- Lower edge of a robot vacuum's floating front bumper. It keeps the bumper from lifting off the chassis and guides it.
- Datum: robot centre on the floor; x sideways, y negative to the front, z up.
- Chassis floor: z 12.5 to 15. V-shaped slots at (±78.3, −130.3) seat an 8.6 mm round guide at rest, and let it move 3 mm back and 2 mm aside. Wide open slots lie at (±160.1, −39.9). The floor's edge has a radius of 167; in front it is cut back to a cone whose radius is 6.5 mm less than that of the bumper's bevel.
- Cliff sensors look down through windows in that floor, centred at (±36.5, −146.5) and (±157.6, −16.6). The rear pair reach out to 161.5 mm from the centre. The strip must leave all four open at rest.
- Bumper band above: underside at z 15.3, outer radius 174.3 there. It has pilot holes for 2.9 mm screws over all four points; the heads are 5.5 × 2.4 mm.
- Its front is bevelled at 45°, on a cone of radius 168 at z 0 about y = +15. The strip must continue it.
- The bumper ends at y −2.1.
- Stay at least 9 mm off the floor.
- Sills push up on the nose with about 15 N.
- 500,000 a year.

The strip has to clamp the bumper round the chassis floor and still let it slide. It is a half ring of PC-ABS, moulded with all its guides in one shot.

Its plate lies from z 10 to 12.2, which is 0.3 mm under the chassis. At each of the four points a round guide, 8.6 mm across, rises 3.1 mm through the slot and meets the band at z 15.3. The floor between them is 2.5 mm thick, so 0.6 mm of play remains however hard the screws are tightened. The front guides fit the V seats and centre the bumper.

Each screw enters from below. Its head sits in a 6 mm recess, 2.5 mm deep, so it doesn't catch on sills.

The outer edge rises to z 15.3 and closes the gap under the band. The front is cut to the same 45° cone, so a sill meets one unbroken slope. The plate reaches further inward there, to 158 mm from the centre against 162 mm at the sides, because the bevel takes away its outer part.

The part in FreeCAD (millimetres):

```python
"""Bumper strip."""

import math
import FreeCAD as App
import Part
from FreeCAD import Vector

CLEAR_HOLE = 3.2
HEIGHT = 81.3
CLEARANCE = 10
SPLIT = 2.1
BAND_LOW = 15.3
BAND_R = 174.5
BAND_LEAN = 0.2
NOSE_Z, NOSE_Y, NOSE_WALL = 21.5, 15, 3.2  # a 45 degree bevel up to the line in the band lifts the nose onto a 20 mm sill
FLOOR_LOW = 12.5
GUIDE_D = 8.6
TAB_R = 6.5
GUIDES = [(152, -31), (152, 31), (165, -76), (165, 76)]
FAR = 400


def sin(degrees):
    return math.sin(math.radians(degrees))


def cos(degrees):
    return math.cos(math.radians(degrees))


def polar(radius, bearing):
    return radius * sin(bearing), -radius * cos(bearing)


def facing(radius, bearing, z=0):
    """A place whose -y looks outward on that bearing."""
    return App.Placement(Vector(*polar(radius, bearing), z), App.Rotation(Vector(0, 0, 1), bearing))


def outline(discs, z=0):
    """The line that a band takes round discs (x, y, radius), listed anticlockwise."""
    pairs = list(zip(discs, discs[1:] + discs[:1]))
    normals = [math.atan2(b[1] - a[1], b[0] - a[0]) - math.acos((a[2] - b[2]) / math.dist(a[:2], b[:2])) for a, b in pairs]
    on = lambda disc, angle: Vector(disc[0] + disc[2] * math.cos(angle), disc[1] + disc[2] * math.sin(angle), z)
    edges = []
    for (a, b), start, end in zip(pairs, normals, normals[1:] + normals[:1]):
        sweep = (end - start) % math.tau
        edges.append(Part.LineSegment(on(a, start), on(b, start)).toShape())
        edges.append(Part.Arc(on(b, start), on(b, start + sweep / 2), on(b, end)).toShape())
    return Part.Wire(edges)


def block(discs, z0, z1):
    """An outline at z0, drawn to z1."""
    return Part.Face(outline(discs, z0)).extrude(Vector(0, 0, z1 - z0))


def hole(x, y, d, z0, z1):
    return Part.makeCylinder(d / 2, z1 - z0, Vector(x, y, z0))


def turned(points):
    """A profile (radius, z) revolved about the Z axis."""
    profile = Part.makePolygon([Vector(r, 0, z) for r, z in points + points[:1]])
    return Part.Face(profile).revolve(Vector(0, 0, 0), Vector(0, 0, 1), 360)


def nose(inset=0):
    """The cone of the bumper's bevel. Its axis stands behind the middle, so the bevel runs out toward the sides."""
    reach = BAND_R + NOSE_Y - NOSE_Z - inset
    return Part.makeCone(reach, reach + HEIGHT, HEIGHT, Vector(0, NOSE_Y, 0))


BAND_FOOT = BAND_R - BAND_LEAN
STRIP_IN, STRIP_TOP = 162, FLOOR_LOW - 0.3

strip = turned([(0, CLEARANCE), (BAND_FOOT - 3.1, CLEARANCE), (BAND_FOOT - 0.1, 13.6), (BAND_FOOT, BAND_LOW), (0, BAND_LOW)])
strip = strip.cut(turned([(0, STRIP_TOP), (BAND_FOOT - 3.4, STRIP_TOP), (BAND_FOOT - 2.3, BAND_LOW), (0, BAND_LOW)]).common(nose(NOSE_WALL)))
strip = strip.cut(hole(0, 0, 2 * STRIP_IN, 0, BAND_LOW).common(hole(0, NOSE_Y, 2 * (STRIP_IN + NOSE_Y - 4), 0, BAND_LOW)))
strip = strip.common(Part.makeBox(2 * FAR, FAR - SPLIT, HEIGHT, Vector(-FAR, -FAR, 0)))

for radius, bearing in GUIDES:  # guides that run in the chassis's slots
    place = facing(radius, bearing).toMatrix()
    if radius < STRIP_IN:
        discs = [(0, 0, TAB_R), (-TAB_R, radius - STRIP_IN, 1), (TAB_R, radius - STRIP_IN, 1)]
    else:
        discs = [(0, 0, TAB_R), (0, -1, TAB_R - 0.7)]
    tab = block(discs, CLEARANCE, STRIP_TOP)
    guide = turned([(0, STRIP_TOP), (GUIDE_D / 2, STRIP_TOP), (GUIDE_D / 2, BAND_LOW - 0.4), (GUIDE_D / 2 - 0.4, BAND_LOW), (0, BAND_LOW)])
    strip = strip.fuse(tab.transformed(place)).removeSplitter()
    strip = strip.fuse(guide.transformed(place)).removeSplitter()
    for bore in (hole(0, 0, 6, CLEARANCE, FLOOR_LOW), hole(0, 0, CLEAR_HOLE, CLEARANCE, BAND_LOW)):
        strip = strip.cut(bore.transformed(place))

result = strip.common(nose()).removeSplitter()
Part.show(result)
```
